Job: the visible edge round the top of an exhibit's cabinet. This piece makes half of the round.
- The cabinet is a stadium in plan: two half circles joined by straight sides 400 long. Datum: the centre of one half circle, heights from the floor.
- A 2 mm steel deck, radius 355, is welded inside the rim, its upper face at 610.
- A 5 mm glossy top lies on the deck and must end flush with the rim.
- The cabinet's wall, outer radius 368 at most, ends at 585. The rim rests on it and must hide its edge.
- The two halves meet in the middle of the straight sides.
- No working load beyond its own weight. The exhibit must stay light.
- 12 a year.

The heights settle the section: from the wall's end at 585 to the top's face at 615 is 30 mm. Across, it runs from the deck's edge at radius 355 to 370, which covers the wall and overhangs it by 2 mm.

A solid bar of 15 × 30 mm would weigh about 5.4 kg a half. Rectangular tube with a 1.5 mm wall has 126 mm² of section and weighs 1.5 kg, and it welds well to the steel deck. So it is S235 tube, rolled the easy way, with the 15 mm side in the plane of the bend. The middle radius of 362.5 mm is 24 times that width, gentle enough for a thin wall.

Each half is one half circle with a straight leg of 200 mm at each end, about 1.54 m along its middle. Both joints then fall on straight tube, where the ends are easy to line up and dress.

CAD program (build123d, mm):

```python
"""Half of the rim, about the centre of its half circle. Its underside lies on z = 0, which is 585 above the floor."""

from build123d import *

PX = (1, 0, 0)
NY = (0, -1, 0)
CUT = Mode.SUBTRACT
CAB_R = 370
CAB_FLAT = 400
SKIN = 1.5
RIM_W = 15
RIM_H = 30
r = CAB_R
wide = RIM_W
high = RIM_H
wall = SKIN

with BuildPart() as p:
    with BuildLine() as path:
        middle = r - wide / 2
        Line((middle, CAB_FLAT / 2), (middle, 0))
        ThreePointArc((middle, 0), (0, -middle), (-middle, 0))
        Line((-middle, 0), (-middle, CAB_FLAT / 2))
    with BuildSketch(Plane((middle, CAB_FLAT / 2, high / 2), x_dir=PX, z_dir=NY)):
        Rectangle(wide, high)
        if wall:
            Rectangle(wide - 2 * wall, high - 2 * wall, mode=CUT)
    sweep(path=path.line)

result = p.part
```
